Two propulsion motors sit side by side in the flat stern of an underwater vehicle, and this bulkhead carries both. Their axes lie 355 mm to each side of the hull's axis, at its height. Each motor comes in from aft: a 150 mm body passes forward through the bulkhead, and a 190 mm flange stops against its aft face, with four screw holes for M8 on a radius of 85 mm, at 45 degrees.

A motor weighs about 40 kg, pushes forward with 1.4 kN and reacts up to 75 Nm. Four stringers are welded to the forward face at the flanks, and a block 180 by 100 mm to the middle of the aft face. The skin's inner face lies 461 mm out and 114 mm up and down. Flooded; three a year.

When the vehicle drives ahead, each flange is pressed against the plate, so the screws see only torque, astern thrust and the motor's weight. 75 Nm on four screws at 85 mm is 220 N each. The piece can therefore be plain laser-cut 5052, which welds to the stringers and the block.

I make it 20 mm thick and tap the M8 holes straight through. That is 2.5 diameters of thread, and nobody has to hold nuts inside the closed stern.

The motor holes are 150.6 mm, 0.3 mm clear all round. They leave 29 mm of plate at the outer sides and 38 mm above and below. The edge follows the hull's section 1 mm inside the skin. I cut no lightening windows: the middle carries the block, and the flanks are already narrow.

CAD program (FreeCAD, mm):

```python
"""Motor plate, drawn lying flat about the hull's axis: X runs to port, Y up and Z forward from the aft face.

In the functions for the hull's lines, x runs forward from the propellers' aft faces, y to port and z up.
"""

import math

import FreeCAD as App
import Part
from FreeCAD import Vector

HALF, CORNER = 850, 470
TAIL_WALL, BEDDING = 11, 0.2  # the formed shell, and the sealant between it and the frame
LEAN = 1.5  # the sides of tail and nose lean in, to leave their moulds
TAIL_END = 280
TAIL_START = 3600
TAIL_WIDTH, TAIL_HEIGHT, TAIL_CORNER = (853, 468, 0.2), (HALF, 120, 0.67), (CORNER, 76, 0.75)  # full size, size at the end, ease
PLATE = 20
MOTOR_PLATE_X = 300
MOTOR_Y = 355
MOTOR_D = 150
MOTOR_BOLTS = 85
Z = Vector(0, 0, 1)


def through(x, y, d):
    """The cutter for a round hole through the plate."""
    return Part.makeCylinder(d / 2, PLATE + 4, Vector(x, y, -2), Z)


def circle_of(radius, count, start=0):
    angles = [math.radians(start + 360 * i / count) for i in range(count)]
    return [Vector(radius * math.cos(a), radius * math.sin(a), 0) for a in angles]


def lines(x):
    """Half width, half height and corner radius of the tail at x."""
    u = max(0, (TAIL_START - x) / (TAIL_START - TAIL_END))
    return [full - (full - end) * u * u * (1 + ease * (1 - u)) for full, end, ease in (TAIL_WIDTH, TAIL_HEIGHT, TAIL_CORNER)]


def station(x, inset=0.0):
    """The section at x, so far inside the skin's outer face: half width, half height, corner radius, and the corner's centre."""
    slope, cos = math.tan(math.radians(LEAN)), math.cos(math.radians(LEAN))
    reach = lambda w, h, r: (w, h, (w + (h - r) * (1 - slope) - r / cos) / math.sqrt(2) + r)
    here, aft, fore = (reach(*lines(x + step)) for step in (0, -1, 1))
    w, h, diagonal = (v - inset * math.hypot(1, (b - a) / 2) for v, a, b in zip(here, aft, fore))
    r = (w + h * (1 - slope) - diagonal * math.sqrt(2)) / (1 - slope + 1 / cos - math.sqrt(2))
    return w, h, r, w - (h - r) * slope - r / cos, h - r


def arch(x, inset):
    """The upper half of a section, laid flat, from the port flank over to starboard."""
    w, h, r, cy, cz = station(x, inset)
    arc = lambda side, angle: Vector(side * (cy + r * math.cos(math.radians(angle))), cz + r * math.sin(math.radians(angle)), 0)
    return [
        Part.LineSegment(Vector(w, 0, 0), arc(1, LEAN)).toShape(),
        Part.Arc(arc(1, LEAN), arc(1, 45), arc(1, 90)).toShape(),
        Part.LineSegment(arc(1, 90), arc(-1, 90)).toShape(),
        Part.Arc(arc(-1, 90), arc(-1, 45), arc(-1, LEAN)).toShape(),
        Part.LineSegment(arc(-1, LEAN), Vector(-w, 0, 0)).toShape(),
    ]


def hull_section(*places):
    """A bulkhead's edge: a millimetre inside the skin at the narrowest of those places."""
    x = min(places, key=lambda x: station(x)[1])
    upper = arch(x, TAIL_WALL + BEDDING + 1)
    lower = [edge.rotated(Vector(0, 0, 0), Z, 180) for edge in upper]
    return Part.Face(Part.Wire(upper + lower))


x = MOTOR_PLATE_X
outline = hull_section(x, x + PLATE)

holes = []
for y in (MOTOR_Y, -MOTOR_Y):
    holes.append(through(y, 0, MOTOR_D + 0.6))
    holes += [through(p.x + y, p.y, 8) for p in circle_of(MOTOR_BOLTS, 4, 45)]  # M8 threads, at their full diameter

result = outline.extrude(Z * PLATE).cut(holes)
Part.show(result)
```
